A powered leg's electronics hang on the side of a metal frame under a removable cover. This part holds three cable sockets on the frame, so they stay plugged when the cover comes off, and it closes an opening in the cover's floor.

Datum: x outward from the frame's side face, y backward from the knee's axis, z up from the frame's lower edge.
- Sockets point down: M16 at x 16, y 3; M8 at x 14, y 44 and x 11, y 24. All are held by nuts from above.
- Frame threads: M3 at y −14 and 34, z 4.
- Cover's opening: x 0 to 27.8, y −18.3 to 53.3, front outer corner cut off from (9, −18.3) to (27.8, −6.3); floor from z −3 to −1.
- A battery slides out above z 8.
- Plugs are pulled by hand, about 50 N.
- Splashes from below. Ten a year.

The part is an angle: a floor that fills the cover's opening and an upright that screws to the frame. With ten a year and gussets inside the angle, printing in PA12 powder is the simple way.

The floor is 2 mm thick, flush with the cover's, and follows the opening with 0.3 mm of play. It has holes of 16.3 and 8.3 mm for the sockets. The upright is also 2 mm thick. It ends at z 7.7, just under the battery's path, and has two 3.4 mm holes for the M3 screws.

A 50 N pull on the large socket acts 14 mm from the upright and would work the corner like a hinge. Two gussets, 1 mm thick, tie floor and upright together at y 15 to 16 and 52 to 53. The corners of the M8 nuts reach 7.5 mm from the sockets' middles, and that is just where gussets of 1.5 mm would stand. A print that is 0.2 mm out could then jam the nuts as they are turned. Gussets of 1 mm leave 0.5 mm. Even alone, one such gusset, 10.7 mm high, would bear the pull's 700 N mm at 37 MPa; PA12 holds about 45.

CAD program (build123d, mm):

```python
"""Socket plate. Carries the three sockets and closes the cover's floor.

Here x counts from the leg's middle plane and z from the knee's axis: the frame's side face is x = 27, its lower edge z = -190.
"""

import math
from build123d import *

CUT = Mode.SUBTRACT


def polar(r, angle, about=(0, 0)):
    return (about[0] + r * math.cos(math.radians(angle)), about[1] + r * math.sin(math.radians(angle)))


def tangents(circles):
    """The angles at which a taut string, running anticlockwise, leaves each circle (u, v, r) for the next."""
    return [math.degrees(math.atan2(b[1] - a[1], b[0] - a[0]) - math.acos((a[2] - b[2]) / math.dist(a[:2], b[:2]))) for a, b in zip(circles, circles[1:] + circles[:1])]


FRAME_X = 27
PITCHES = {2: 0.4, 2.5: 0.45, 3: 0.5, 4: 0.7, 5: 0.8, 6: 1, 8: 1.25}
CLEAR = {2: 2.2, 3: 3.4, 4: 4.5, 5: 5.5, 6: 6.6, 8: 9}
BAY_Z = (-182, -120)
SKIN = 2
COVER_BOTTOM = -193
MAIN_SOCKET_AT = (43, 3)
SENSOR_SOCKETS_AT = [(41, 44), (38, 24)]
SOCKET_PLATE, SOCKET_PLATE_SCREWS = ((FRAME_X, 54.5), (-18, 53)), [(-14, -186), (34, -186)]  # the sockets stay on the frame when the cover comes off


def wrap(*circles):
    """The outline that a taut string takes anticlockwise round circles (u, v, r): r = 0 is a corner, a negative r a hollow."""
    circles, edges = [(*c, 0)[:3] for c in circles], []
    ways = tangents(circles)
    for k, (a, b) in enumerate(zip(circles, circles[1:] + circles[:1])):
        if a[2]:
            sweep = (ways[k] - ways[k - 1]) % math.copysign(360, a[2])
            edges.append(Edge.make_three_point_arc(*(polar(a[2], ways[k - 1] + sweep * t, a) for t in (0, 0.5, 1))))
        edges.append(Edge.make_line(polar(a[2], ways[k], a), polar(b[2], ways[k], b)))
    return Face(Wire(edges))


def corners(*points):
    """The circles that round the corners (u, v, radius) of a polygon."""
    out = []
    for a, p, b in zip(points[-1:] + points[:-1], points, points[1:] + points[:1]):
        come, go = (math.degrees(math.atan2(t[1] - s[1], t[0] - s[0])) for s, t in ((a, p), (p, b)))
        turn = (go - come + 180) % 360 - 180
        r = math.copysign((*p, 0)[2], turn)
        out.append((*polar(r / math.cos(math.radians(turn / 2)), come + turn / 2 + 90, p), r))
    return out


def outline(*points):
    return wrap(*corners(*points))


def oblong(us, vs, r=0):
    return outline((us[0], vs[0], r), (us[1], vs[0], r), (us[1], vs[1], r), (us[0], vs[1], r))


def along_x(sketch, x0, x1, mode=Mode.ADD):
    """Extrudes a side outline from x0 to x1."""
    return extrude(Plane.YZ.offset(min(x0, x1)) * sketch, abs(x1 - x0), dir=(1, 0, 0), mode=mode)


def along_y(sketch, y0, y1, mode=Mode.ADD):
    """Extrudes a front outline (x, z) from y0 to y1."""
    return extrude(Plane.XZ.offset(-min(y0, y1)) * sketch, abs(y1 - y0), dir=(0, 1, 0), mode=mode)


def along_z(sketch, z0, z1, mode=Mode.ADD):
    return extrude(Plane.XY.offset(min(z0, z1)) * sketch, abs(z1 - z0), dir=(0, 0, 1), mode=mode)


def holes(mouths, way, d, depth, sink=0, tapped=False):
    """Holes from their mouths along a way. sink: the 90 degree countersink's diameter; tapped: a blind thread, with its core hole below."""
    core, below = (round(d - PITCHES[d], 1) / 2, 2.5 * PITCHES[d]) if tapped else (0, 0)
    top = [(sink / 2, 0), (d / 2, (sink - d) / 2)] if sink else [(d / 2, 0)]
    profile = [(0, 0), *top, (d / 2, depth), *([(core, depth), (core, depth + below)] if tapped else []), (0, depth + below)]
    tool = Solid.revolve(Face(Wire.make_polygon([(r, 0, z) for r, z in profile])), 360, Axis.Z)
    add([Plane(mouth, z_dir=way) * tool for mouth in mouths], mode=CUT)


def holes_x(spots, d, x0, x1, **how):
    holes([(x0, *s) for s in spots], (x1 - x0, 0, 0), d, abs(x1 - x0), **how)


def holes_z(spots, d, z0, z1, **how):
    holes([(*s, z0) for s in spots], (0, 0, z1 - z0), d, abs(z1 - z0), **how)


def socket_plate_outline(grow=0):
    (x0, x1), (y0, y1) = SOCKET_PLATE
    return outline((x0 - grow, y0 - grow), (36, y0 - grow, 2), (x1 + grow, y0 + 12 - grow, 3), (x1 + grow, y1 + grow, 3), (x0 - grow, y1 + grow))


with BuildPart() as plate:
    along_z(socket_plate_outline(), COVER_BOTTOM, COVER_BOTTOM + SKIN)
    along_x(oblong(SOCKET_PLATE[1], (COVER_BOTTOM, BAY_Z[0] - 0.3)), FRAME_X, FRAME_X + SKIN)
    # the gussets are thin, so that the corners of the M8 nuts pass them by 0.5
    for y in (15, SOCKET_PLATE[1][1] - 1):
        along_y(outline((FRAME_X, COVER_BOTTOM), (50, COVER_BOTTOM), (50, COVER_BOTTOM + SKIN), (FRAME_X + SKIN, BAY_Z[0] - 0.3), (FRAME_X, BAY_Z[0] - 0.3)), y, y + 1)
    holes_z([MAIN_SOCKET_AT], 16.3, COVER_BOTTOM, COVER_BOTTOM + SKIN)
    holes_z(SENSOR_SOCKETS_AT, 8.3, COVER_BOTTOM, COVER_BOTTOM + SKIN)
    holes_x(SOCKET_PLATE_SCREWS, CLEAR[3], FRAME_X, FRAME_X + SKIN)

result = plate.part
```
